At the rear of a valve's solenoid, an adjusting stem and its lock nut stand in a threaded neck. They need a sturdy lid that a service fitter can remove.

- Neck: M20x1, 7 mm long, rising from a flat shoulder.
- Stem: 5 mm thick, on the axis, reaching at most 12.5 mm above the shoulder.
- Four screw heads, 7 mm across, stand on the same shoulder, on a 24 mm square round the axis.
- The lid holds no oil pressure but takes knocks in a machine shop.
- It must close tight against the shoulder.
- 3,000 a year.

The screw heads limit the diameter: their inner edges lie 13.5 mm from the axis, so a 26 mm cap clears them by about 0.5 mm. Round the neck that leaves a wall of nearly 3 mm, enough for knocks.

It is turned from 11SMnPb30 bar and phosphated against rust. The M20x1 thread is 8 mm deep for a 7 mm neck, so the rim reaches the shoulder before the thread runs out.

Behind the thread the bore widens to 20.5 mm, which gives the threading tool room to run out. It ends 13 mm deep, 0.5 mm beyond the stem's highest position. A 1 mm end wall closes it, for a length of 14 mm. A plain round outside gives a spanner nothing to hold, so the fitter can neither pull the lid tight nor free a stuck one without pliers. The lid therefore has two milled flats, 24 mm across, from 5 mm above the rim to the closed end: there they clear the screw heads, which are 4 mm high, and leave 1.75 mm of wall over the 20.5 mm bore. The 1.5 mm chamfer at the closed end reaches 0.5 mm further in than the flats, so they end without a sharp corner.

The part in build123d (millimetres):

```python
"""End cap."""

from build123d import *

EDGE = 0.5
CAP_D = 26
CAP_L = 14
NECK_D = 20
CAP_THREAD = 8
CAP_DEPTH = 13
CAP_FLATS = 24  # for a spanner
FLATS_FROM = 5  # above the screw heads


def barrel(d, z0, z1, edge=EDGE):
    """Outline of a cylinder with both edges broken."""
    return [(d / 2 - edge, z0), (d / 2, z0 + edge), (d / 2, z1 - edge), (d / 2 - edge, z1)]


def steps(z, *rows):
    """Outline of stepped cylinders from z, a row (diameter, up to) each."""
    return [point for (d, end), start in zip(rows, [z, *(row[1] for row in rows)]) for point in ((d / 2, start), (d / 2, end))]


CAP_OUT = [(CAP_D / 2, 0), *barrel(CAP_D, 0, CAP_L, 1.5)[2:]]
CAP_IN = steps(0, (NECK_D, CAP_THREAD), (NECK_D + EDGE, CAP_DEPTH))


def rounded(corners, plane=Plane.XY):
    """A face through corners (u, v) or (u, v, radius)."""
    with BuildSketch(plane) as sketch:
        Polygon(*[corner[:2] for corner in corners], align=None)
        for u, v, *radius in corners:
            if radius:
                fillet(sketch.vertices().sort_by_distance((u, v, 0))[0], *radius)
    return sketch.sketch


def turned(outside, inside=None):
    """The half section between two outlines."""
    return rounded([*outside, *(inside or [(0, outside[0][1]), (0, outside[-1][1])])[::-1]], Plane.XZ)


with BuildPart() as cap:
    revolve(turned(CAP_OUT))
    revolve(turned(CAP_IN), mode=Mode.SUBTRACT)
    with Locations((0, 0, FLATS_FROM)), PolarLocations(CAP_FLATS / 2, 2, 90):
        Box(CAP_D, CAP_D, CAP_L, align=(Align.MIN, Align.CENTER, Align.MIN), mode=Mode.SUBTRACT)

result = cap.part
```
